Liquid nitrogen boils in the cold lining of a vacuum chamber. This header lies level at the top of the rear wall, collects the gas and liquid from all the tubes, and passes them to one outlet. Places count from its middle.

- From below: eight square tubes of 28, 3 thick, at ±200, ±600, ±1000 and ±1400.
- From the front: four such tubes at ±150 and ±450, and two square pipes of 50, 3 thick, at ±750, their axes 11 lower than the header's.
- To the rear: a round pipe of 60.3, bore 54.3, at 350 to the right seen from behind.
- Plates 5 thick cover its ends at ±1480, and one more tube of 28 enters through each.
- A guide lug joins it from below, and copper skirts lie on its top near both ends.
- A relief valve opens at 3 bar over the hall's pressure; outside the header is vacuum.
- -196 to +150 °C, no leaks.
- One a year.

Fifteen pipes meet this header from three sides, so I use square tube. Every pipe then ends square on a flat face, and none has to be shaped to a curve.

At 80 wide the outlet pipe of 60.3 has about 10 on either side for its weld. The inside, 74 square, has more than twice the area of the outlet's bore, so the header isn't the narrow place.

Pressure bends the flat walls. With 3 bar inside and vacuum outside, 0.4 MPa acts, and a wall of 3 sees 0.4 x 74² / (2 x 3²) = 122 MPa. A wall of 2 would see 289, above the yield of 304L near 200. At 150 °C this steel yields at about 130, so the wall of 3 still holds, but with only 7% to spare. It also stays tough at -196 °C.

The tube is sawn to 2960 and drilled through one wall at each place: 21 for the small tubes, 42 for the square pipes, 54.5 for the outlet. Each hole is smaller than its pipe's outside, so the pipe stands on the wall and is welded all round. The header is blackened with the lining.

The model, in OpenSCAD:

```openscad
// Rear top header.

$fn = 96;

FEED_X = 350;
TUBE_D = 28;
CORE_D = 60.3;
CORE_WALL = 3;
LONG_HEADER = 50;
HEADER_X = 750;
HEADER_W = 80;
HEADER_HALF = 1480;
HEADER_SINK = (LONG_HEADER - TUBE_D) / 2;  // the square pipes of 50 touch the lining's copper sheet above them, as the tubes of 28 do
LONG_TUBE_X = [for (k = [-3, -1, 1, 3]) k * HEADER_X / 5];  // they cool the lining's roof between the square pipes
TUBE_BORE = 21;
CORE_BORE = CORE_D - 2 * CORE_WALL;
END_PITCH = 400;
END_TUBE_X = [for (k = [0:7]) END_PITCH * (k - 3.5)];
SIDES = [-1, 1];
eps = 0.01;

// The next stock drill.
function branch_hole(d) = ceil(2 * d) / 2;

module square_tube(w, wall, length) {
    difference() {
        translate([-w / 2, -w / 2, 0])
            cube([w, w, length]);
        translate([-w / 2 + wall, -w / 2 + wall, -eps])
            cube([w - 2 * wall, w - 2 * wall, length + 2 * eps]);
    }
}

// From the middle of the header out through one wall.
module drill(start, turn, d) {
    translate(start)
        rotate(turn)
            cylinder(d = d, h = HEADER_W);
}

// Along z from its right end, seen from behind, so its middle is at HEADER_HALF; y points up and x to the rear.
// Eight tubes enter from -y, the square pipes and four tubes from -x, and the outlet leaves toward +x.
module rear_top_header() {
    difference() {
        square_tube(HEADER_W, CORE_WALL, 2 * HEADER_HALF);
        for (x = END_TUBE_X)
            drill([0, 0, HEADER_HALF + x], [90, 0, 0], TUBE_BORE);
        drill([0, 0, HEADER_HALF - FEED_X], [0, 90, 0], branch_hole(CORE_BORE));
        for (s = SIDES)
            drill([0, -HEADER_SINK, HEADER_HALF + s * HEADER_X], [0, -90, 0], 2 * TUBE_BORE);
        for (x = LONG_TUBE_X)
            drill([0, 0, HEADER_HALF + x], [0, -90, 0], TUBE_BORE);
    }
}

rear_top_header();
```
